A heated stage for sample plates orbits at 1,500 rpm on a 1 mm radius, and this is the moving piece that links it to three cranks. With the stage's centre as datum, the crank pins stand at (0, -41), (-22, 41) and (22, 41) mm, each in a ball bearing 16 mm in diameter and 5 wide. The stage rests on four spacers at x ±32, y -44 and 20 mm, which screw into this piece with M3 studs 6 mm long. It may reach 40 °C while the steel crank base stays near 25. Someone may lean on the stage with 100 N. The piece moves inside a fixed collar, 81 x 125 mm. Low mass matters, since all of it must be balanced; 150 are built a year.

Low mass and three accurate seats point to aluminium, milled from 6061 plate. The outline is 74 x 116 mm, which leaves at least 2.5 mm to the collar at the end of each orbit. A 44 x 52 mm window in the middle saves 36 g.

Three rigid seats would fight each other. Between 20 and 40 °C the platform grows about 0.03 mm more than the base over the 82 mm between front and rear cranks, and the bores have pitch errors too. So only the front bearing is pressed in, at 15.985 mm. The rear seats are 16.3 mm, with a groove 18.5 mm across and 2 wide for an O-ring of 1.5 mm cord. The ring is squeezed to 1.25 mm and centres the bearing softly.

The plate is 6 mm thick: 5 for the bearing and 1 for a shoulder above it, through which the 100 N goes down. All seats, grooves and keeper holes are cut from below in one set-up.

Shoulders alone would bear the 100 N only between the three cranks. Over a front spacer the load falls 32 mm outside the line from the front crank to the nearer rear one; the other rear seat, 42.5 mm inside that line, is then lifted with 100 x 32 / 42.5 = 75 N, and an O-ring's grip can't be trusted to hold it. At a front corner of the stage, which is 98 x 140 mm, the load falls 55 mm outside and the lift is 129 N. So each rear bearing has a keeper on the underside: a ring of hard spring steel 0.5 mm thick, 13 mm inside and 28 outside, on three countersunk M2 x 4 screws on a 23 mm circle, set in threadlocker. The rear seats are 5.05 mm deep, so that the bearings still float; 0.95 mm of shoulder stays above them.

At 129 N each screw holds 43 N, about 5 mm outside the bearing's push. Even if one section of the ring between two screws, 7.5 x 0.5 mm, took all of those 215 N mm, it would bend at 690 MPa, and hard spring steel yields above 900. The cranks' counterweights turn 1 mm below the platform, so the screws' heads lie flush, sunk through the keeper into the platform; 1 - 0.5 - 0.05 = 0.45 mm stays free. Keepers and screws add 4 g, and go on before the platform meets the cranks.

The model, in build123d:

```python
"""Platform."""

import math
from build123d import *

SIDES = (-1, 1)
HANG = (Align.CENTER, Align.CENTER, Align.MAX)
FLIP = Rot(180, 0, 0)


def on(place, points, height=0, under=False):
    """Seats on a face of the piece that lies at place."""
    return [place * Pos(u, v, height) * (FLIP if under else Pos()) for u, v in points]


def below(places, depth, flipped=False):
    return [p * Pos(0, 0, -depth) * (FLIP if flipped else Pos()) for p in places]


def square(across, along=None, at=(0, 0)):
    return [(at[0] + a * across / 2, at[1] + b * (along or across) / 2) for a in SIDES for b in SIDES]


def polar(radius, angle):
    return radius * math.cos(math.radians(angle)), radius * math.sin(math.radians(angle))


PITCH = {2: 0.4, 2.5: 0.45, 3: 0.5, 4: 0.7, 5: 0.8}
BEARING_D = 16
BEARING_W = 5
BEARING_SEAT = 15.985
FOOT_H = 20
PLINTH_H = 18
PLATE_T = 8
BASE_Z = FOOT_H + PLINTH_H
FLOOR = BASE_Z + PLATE_T
STATION_Y = -92
STAGE_X = 76
STAGE_Z = 104
STAGE_T = 6
THROW = 1
MOUNT_H = 15
SHAFTS = [(0, -41), (-22, 41), (22, 41)]
CRANK_Z = 19
LIP_BORE = 13
FLOAT_SEAT = BEARING_D + 0.3
RING_GROOVE = (18.5, 2)
KEEPER_PLAY, KEEPER_CIRCLE, KEEPER_SINK = 0.05, 23, 0.9  # keepers under the rear bearings; their screws' heads sink into the platform
KEEPER_SCREWS = on(Pos(), [(x + u, y + v) for x, y in SHAFTS[1:] for u, v in [polar(KEEPER_CIRCLE / 2, a) for a in (90, 210, 330)]], under=True)
PLATFORM_W, PLATFORM_L, PLATFORM_T = 74, 116, 6
SHAKER = Pos(STAGE_X - THROW, STATION_Y, FLOOR + MOUNT_H)
STAGE = Pos(STAGE_X, STATION_Y, STAGE_Z)
PLATFORM = SHAKER * Pos(THROW, 0, CRANK_Z)
STAGE_SCREWS = on(STAGE, square(64, 64, (0, -12)))
STAGE_SPACER = STAGE_Z - STAGE_T - PLATFORM.position.Z - PLATFORM_T


def opening(xs, ys, corner, mode=Mode.SUBTRACT):
    with Locations((sum(xs) / 2, sum(ys) / 2)):
        RectangleRounded(xs[1] - xs[0], ys[1] - ys[0], corner, mode=mode)


def drill(places, d, depth, start=0):
    with Locations(*below(places, start)):
        Cylinder(d / 2, depth, align=HANG, mode=Mode.SUBTRACT)


def blind(places, d, depth, start=0):
    """A drilled hole with its point."""
    drill(places, d, depth, start)
    with Locations(*below(places, start + depth)):
        Cone(0, d / 2, d / 2 * math.tan(math.radians(20)), align=HANG, mode=Mode.SUBTRACT)


def tap(places, size, start, depth, through=False):
    """A thread that begins start under the screw's head; a blind one is drilled three pitches deeper."""
    drill(places, size, depth + 0.1 + 0.1 * through, start - 0.1)
    if not through:
        blind(places, size - PITCH[size], 3 * PITCH[size], start + depth)


def seat(places, d, depth, start=0, lead_in=0.3):
    """A bored or reamed seat with its lead-in."""
    drill(places, d, depth, start)
    with Locations(*below(places, start)):
        Cone(d / 2, d / 2 + lead_in, lead_in, align=HANG, mode=Mode.SUBTRACT)


def bored_platform():
    with BuildPart() as platform:
        with BuildSketch():
            RectangleRounded(PLATFORM_W, PLATFORM_L, 8)
            opening((-22, 22), (-26, 26), 8)
        extrude(amount=PLATFORM_T)
        seat(on(Pos(), SHAFTS[:1], under=True), BEARING_SEAT, BEARING_W)
        seat(on(Pos(), SHAFTS[1:], under=True), FLOAT_SEAT, BEARING_W + KEEPER_PLAY)
        drill(on(Pos(), SHAFTS, PLATFORM_T), LIP_BORE, PLATFORM_T)
        with Locations(PLATFORM.inverse()):
            tap(STAGE_SCREWS, 3, STAGE_T + STAGE_SPACER, PLATFORM_T, through=True)
    return platform.part


with BuildPart() as platform:
    add(bored_platform())
    drill(on(Pos(), SHAFTS[1:], (BEARING_W + RING_GROOVE[1]) / 2), *RING_GROOVE)
    tap(KEEPER_SCREWS, 2, 0, PLATFORM_T, through=True)
    with Locations(*KEEPER_SCREWS):  # wider than the heads, so that they bear on the keeper
        Cone(1, 1 + KEEPER_SINK, KEEPER_SINK, align=HANG, mode=Mode.SUBTRACT)

result = platform.part
```
